Inside a syringe's steel cap we need a lining, so that acids, peroxide and bleach touch neither the steel nor the glue around the glass. Take the glass tube's upper end as zero and measure upward.

The glass is 6.5 inside and 9 outside. The cap's socket, 9.06 across, has its floor at 1. From there a 3.2 hole runs up through the cap's nose, 5 across, which ends at 12. The nose screws into a valve port whose flat floor, at 12.5, has a 1.5 channel in its middle. Fingers tighten it with about 100 N.

The plunger's flat end rises to 2.3 below zero. The lining must seal at the glass and at the port, up to 18 bar, and let air bubbles out when the upright syringe is primed. It is fitted from the socket's side and stays in the cap. Order quantity is 400 a year.

PTFE resists the reagents, and it can be shaped after fitting, which this part needs: it has to be wider than the cap's hole at both ends.

I turn it with a straight stem of 3.2 and push it up through the cap. The stem's end is then flared over the nose to 4.6 × 0.5. The flare is the port's gasket: 100 N on its 13.9 mm² gives about 7 MPa on average, well over the line's 1.8.

At the glass, a lip 2 long and 6.56 across is 0.06 tight in the bore. A collar 9 across and 1 thick fills the space between the glass's end and the cap. So the liquid meets two seals before it could reach the glue.

The lip ends 0.3 above the plunger's highest position. Its underside is a 45° funnel from 5.2 to the 1.85 bore, so bubbles rise to the outlet instead of staying under a flat face.

CAD program (CadQuery, mm):

```python
"""Cap liner. PTFE from the glass to the valve. Its lip seals in the barrel's bore and its collar on the barrel's end.
Its stem is flared over the cap's nose, and seals on the port's floor with 6 to 9 MPa.
Here z = 0 lies 3 above the glass's upper end."""

import cadquery as cq

Z_VALVE = 112
PORT_FACE = 14
PORT_FLOOR = 6
SYRINGE_BORE = 6.5
GLASS_D = 9
CAP_LENGTH = 10
CAP_SOCKET = 7
ORIFICE = 1.85
LINER_D, LINER_FLARE, LINER_COLLAR, LINER_LIP, LINER_FUNNEL = 3.2, (4.6, 0.5), 1, 2, 5.2
Z_CAP = Z_VALVE - PORT_FACE - 1.5


def lathe_body(profile):
    """Revolves corners (diameter, z) about z."""
    return cq.Workplane("XZ").polyline([(d / 2, z) for d, z in profile]).close().revolve(360, (0, 0), (0, 1))


PORT_SEAT = Z_VALVE - PORT_FLOOR - Z_CAP
NOSE_TOP, GLASS_TOP = PORT_SEAT - LINER_FLARE[1], CAP_SOCKET - CAP_LENGTH
CAP_FLOOR = GLASS_TOP + LINER_COLLAR
TIP_D = SYRINGE_BORE + 0.06
LIP_END = GLASS_TOP - LINER_LIP
LINER_PROFILE = [(ORIFICE, LIP_END + (LINER_FUNNEL - ORIFICE) / 2), (LINER_FUNNEL, LIP_END), (TIP_D - 0.6, LIP_END), (TIP_D, LIP_END + 0.3), (TIP_D, GLASS_TOP),
                 (GLASS_D, GLASS_TOP), (GLASS_D, CAP_FLOOR), (LINER_D, CAP_FLOOR)]
FLARE_SHUT = [(LINER_D, NOSE_TOP), (LINER_FLARE[0], NOSE_TOP), (LINER_FLARE[0], PORT_SEAT), (ORIFICE, PORT_SEAT)]
end = FLARE_SHUT

liner = lathe_body([*LINER_PROFILE, *end])

result = liner
```
